Under a drone's nose, four rubber balls isolate the camera from vibration. We need the moving part between these balls and the round camera port.

Origin at the centre of the port's upper face; z up. The port is 42 mm across with a 22 mm bore, and has M3 threads at a radius of 16.5 mm, at 0, 120 and 240 degrees. Its cable comes down through the middle. A 4 mm hole in its upper face, 17.5 mm out at 90 degrees, holds the spring of the camera's lock pin, which presses up against our part. The balls' lower shoulders lie on the diagonals, 75.9 mm out, at z -29.2; their axes lean 40 degrees, tops outward. Each has a 7.5 mm neck made for a 3.2 mm wall. A safety wire loop, 11 mm wide, must pass round the part 21 mm inboard of each ball's axis, along the slope, and be kept from slipping outward. The fixed bracket above lies at z 25 out to a radius of 45 mm, and falls at 40 degrees beyond.

Payload: 2.7 kg, 3 g in a hard landing. Rain and dust; 15,000 a year.

The port sits high between the balls, so the part is a shallow spider: a flat centre and four diagonal arms that fall at 40 degrees to meet each ball squarely. This also keeps the camera close under the nose.

A380 is die-cast without slides and then drilled for the dampers. The wall is 4.2 mm measured upright and 3.2 mm across the slope, which is what the balls' necks grip.

In a hard landing each arm carries 2.7 × 9.81 × 3 / 4 = 20 N. The arms bend down 36 mm from the centre, so the lever is 40 mm and the moment 0.8 N m. On a section of 6.8 × 3.2 mm that is 69 MPa, well below the alloy's yield.

The arms stay less than 7 mm wide where the wire loops pass, then spread to about 18.6 mm round the damper holes, which holds the loops in place. A rounded hub, 45 mm across, backs the whole port; its 20 mm hole passes the cable.

The part in FreeCAD (millimetres):

```python
"""Payload plate. The origin is the centre of its top, 4.2 mm above the port's upper face; z up."""

import math
import FreeCAD as App
import Part
from FreeCAD import Vector

LOW_DRAFT = 0.6
CORE_DRAFT = 2
M3_CLEAR = 3.4
SPIDER_SLOPE = 40
SPIDER_THICK = 4.2
DAMPER_GAP = 22
DAMPER_NECK = 7.5
BRACKET_SEAT, PLATE_FLAT = 90, 36
PORT_D = 42
PORT_BORE = 22
PORT_SCREW_R = 16.5


def sin(angle):
    return math.sin(math.radians(angle))


def cos(angle):
    return math.cos(math.radians(angle))


def tan(angle):
    return math.tan(math.radians(angle))


PLATE_SEAT = BRACKET_SEAT - DAMPER_GAP * sin(SPIDER_SLOPE)
PORT_SCREWS = [(PORT_SCREW_R * cos(a), PORT_SCREW_R * sin(a)) for a in (0, 120, 240)]
ORIGIN = [(0, 0)]


def centred(wide, high, r=0):
    x, y = wide / 2, high / 2
    return [(-x, -y, r), (x, -y, r), (x, y, r), (-x, y, r)]


def both(half):
    return half + [(x, -y, r) for x, y, r in reversed(half)]


def turn(corners, angle):
    return [(x * cos(angle) - y * sin(angle), x * sin(angle) + y * cos(angle), r) for x, y, r in corners]


def bends(corners):
    """Each corner with its radius, and the directions in and out."""
    points = [Vector(x, y, 0) for x, y, r in corners]
    for k, c in enumerate(corners):
        into = (points[k] - points[k - 1]).normalize()
        out = (points[(k + 1) % len(points)] - points[k]).normalize()
        yield points[k], c[2], into, out


def inset(corners, by):
    """The anticlockwise outline, moved inwards."""
    moved = []
    for p, r, u, v in bends(corners):
        q = p + Vector(0, 0, 1).cross(u + v) * (by / (1 + u.dot(v)))
        moved.append((q.x, q.y, r and max(r - by * math.copysign(1, u.cross(v).z), 0.3)))
    return moved


def outline(corners, z):
    ends, arcs = [], []
    up = Vector(0, 0, z)
    for p, r, u, v in bends(corners):
        half = u.getAngle(v) / 2
        reach = r * math.tan(half)
        start, end = p - u * reach + up, p + v * reach + up
        ends.append((start, end))
        if r:
            middle = p + (v - u).normalize() * (r * (1 / math.cos(half) - 1)) + up
            arcs.append(Part.Arc(start, middle, end).toShape())
        else:
            arcs.append(None)
    edges = []
    for k, arc in enumerate(arcs):
        edges.append(Part.LineSegment(ends[k - 1][1], ends[k][0]).toShape())
        if arc:
            edges.append(arc)
    return Part.Wire(edges)


def stack(levels):
    """A ruled loft through (outline, height)."""
    return Part.makeLoft([outline(corners, z) for corners, z in levels], True, True)


def pad(corners, z0, z1, draft):
    """An extrusion from z0 to z1 that narrows by the draft."""
    return stack([(corners, z0), (inset(corners, abs(z1 - z0) * tan(draft)), z1)])


def holes(spots, d, depth, draft):
    """Round cores, d across at the top, that widen downwards by the draft."""
    return [Part.makeCone(d / 2, d / 2 + depth * tan(draft), depth, Vector(x, y, 0), Vector(0, 0, -1)) for x, y in spots]


def pyramid(flat, top):
    """A flat top with four faces that fall away along the diagonals."""
    fall = 60
    return stack([(turn(centred(2 * half, 2 * half), 45), z) for half, z in ((flat, top), (flat + fall / tan(SPIDER_SLOPE), top - fall))])


def spider(flat, seat, web):
    """Four sloping arms with a pad for a damper each; seat is the pad's distance from the middle."""
    leg = [(8, -3.4, 2), (seat - 12, -3.4, 3), (seat - 5, -9.7, 5), (seat + 8.7, -9.7, 7)]
    low = -SPIDER_THICK - (seat + 9 - flat) * tan(SPIDER_SLOPE)
    arms = pad([p for k in range(4) for p in turn(both(leg), 45 + 90 * k)], 1, low, LOW_DRAFT)
    part = arms.fuse(pad(web, 1, low, LOW_DRAFT)).removeSplitter()
    return part.common(pyramid(flat, 0)).cut(pyramid(flat, -SPIDER_THICK))


def damper_holes():
    """Holes for the dampers' necks, square to the sloping arms."""
    necks = []
    for k in range(4):
        angle = 45 + 90 * k
        eye = Vector(PLATE_SEAT * cos(angle), PLATE_SEAT * sin(angle), -(PLATE_SEAT - PLATE_FLAT) * tan(SPIDER_SLOPE))
        axis = Vector(sin(SPIDER_SLOPE) * cos(angle), sin(SPIDER_SLOPE) * sin(angle), cos(SPIDER_SLOPE))
        necks.append(Part.makeCylinder(DAMPER_NECK / 2, SPIDER_THICK + 1, eye - axis * SPIDER_THICK, axis))
    return necks


def plate_casting():
    eye = PLATE_SEAT - SPIDER_THICK * cos(SPIDER_SLOPE) * sin(SPIDER_SLOPE) / 2
    plate = spider(PLATE_FLAT, eye, centred(PORT_D + 3, PORT_D + 3, 18))
    cores = holes(ORIGIN, PORT_BORE - 2, SPIDER_THICK, CORE_DRAFT)
    cores += holes(PORT_SCREWS, M3_CLEAR, SPIDER_THICK, CORE_DRAFT)
    for core in cores:
        plate = plate.cut(core)
    return plate


part = plate_casting()
for neck in damper_holes():
    part = part.cut(neck)

result = part.removeSplitter()
Part.show(result)
```
